Two M3 bolts clamp a gearmotor between two uprights on a robot's deck. This part takes their threads, and nobody has a free hand to hold it while the bolts go in.
- Datum: the deck's underside, on the uprights' centreline.
- Bolts: at heights 5.5 and 23 mm, pitch 0.5 mm. They come through the inner upright and stand out 5.2 mm behind it.
- Deck: 3 mm thick. Behind the upright its slot has at least 3.2 mm of free width, and it is 13.2 mm long.
- The part lies flat against the upright.
- The deck above begins at 33 mm.
- Tightening: 0.15 N m above the drag of the bolts' locking patches.
- Indoors; 4,000 a year.

Loose nuts would fit. The lower bolt is only 2.5 mm above the deck, and an M3 nut needs 2.75 mm from its centre to a flat, but the nut is 2.4 mm thick and can dip into the slot. What rules them out is that each must be held while its bolt goes in. One plate with both threads solves that, and it can't turn.

I laser-cut it from 3 mm mild steel, then drill, tap and zinc-plate it. That thickness gives six turns of thread and still drops into the slot.

A 13 mm tongue stands in the slot, with 0.8 mm chamfers to lead it in, and shoulders 17 mm wide rest on the deck. So the plate waits upright by itself. The shoulders are 3.2 mm above the foot, so it first stands 0.2 mm low. The bolt points lift it into line, and then it no longer presses on the deck. Above the shoulders it narrows to a rounded top.

The model, in CadQuery:

```python
"""Nut plate. The nut for both bolts of a gearmotor. Its tongue stands in the lower deck's slot behind the inner upright, its shoulders on the deck.
It is drawn lying down: y runs up from the deck's underside, and the face at z = 3 lies against the upright."""

import cadquery as cq

WHEEL_D = 60
AXLE_Z = WHEEL_D / 2
BOX_W = 22.5
FIX_PITCH = 17.5
DECK_T = 3
LOWER_TOP = AXLE_Z - BOX_W / 2  # the gearboxes lie on the lower deck
LOWER_Z = LOWER_TOP - DECK_T
SLOT_CORNER = 0.5
PLATE_W = 13
PLATE_CORNER = 3.5
NUT_PLATE_T, NUT_PLATE_FOOT, NUT_PLATE_TOP, NUT_PLATE_DROP = 3, 17, 9, 0.2  # tapped for both motor bolts, whose points lift it off its shoulders
NUT_PLATE_HOLES = [(0, AXLE_Z - LOWER_Z + side * FIX_PITCH / 2) for side in (-1, 1)]
M3 = 3

shoulder, top = DECK_T + NUT_PLATE_DROP, AXLE_Z - LOWER_Z + (FIX_PITCH + NUT_PLATE_TOP) / 2
half = [(PLATE_W / 2 - 0.8, 0), (PLATE_W / 2, 0.8), (PLATE_W / 2, shoulder), (NUT_PLATE_FOOT / 2, shoulder), (NUT_PLATE_TOP / 2, top)]
plate = (
    cq.Workplane("XY")
    .polyline(half + [(-x, y) for x, y in reversed(half)])
    .close()
    .extrude(NUT_PLATE_T)
    .edges("|Z").edges(">Y")
    .fillet(PLATE_CORNER)
    .edges("|Z").edges("<X or >X")
    .fillet(SLOT_CORNER)
    .faces(">Z")
    .workplane(origin=(0, 0, 0))
    .pushPoints(NUT_PLATE_HOLES)
    .hole(M3)
)

result = plate
```
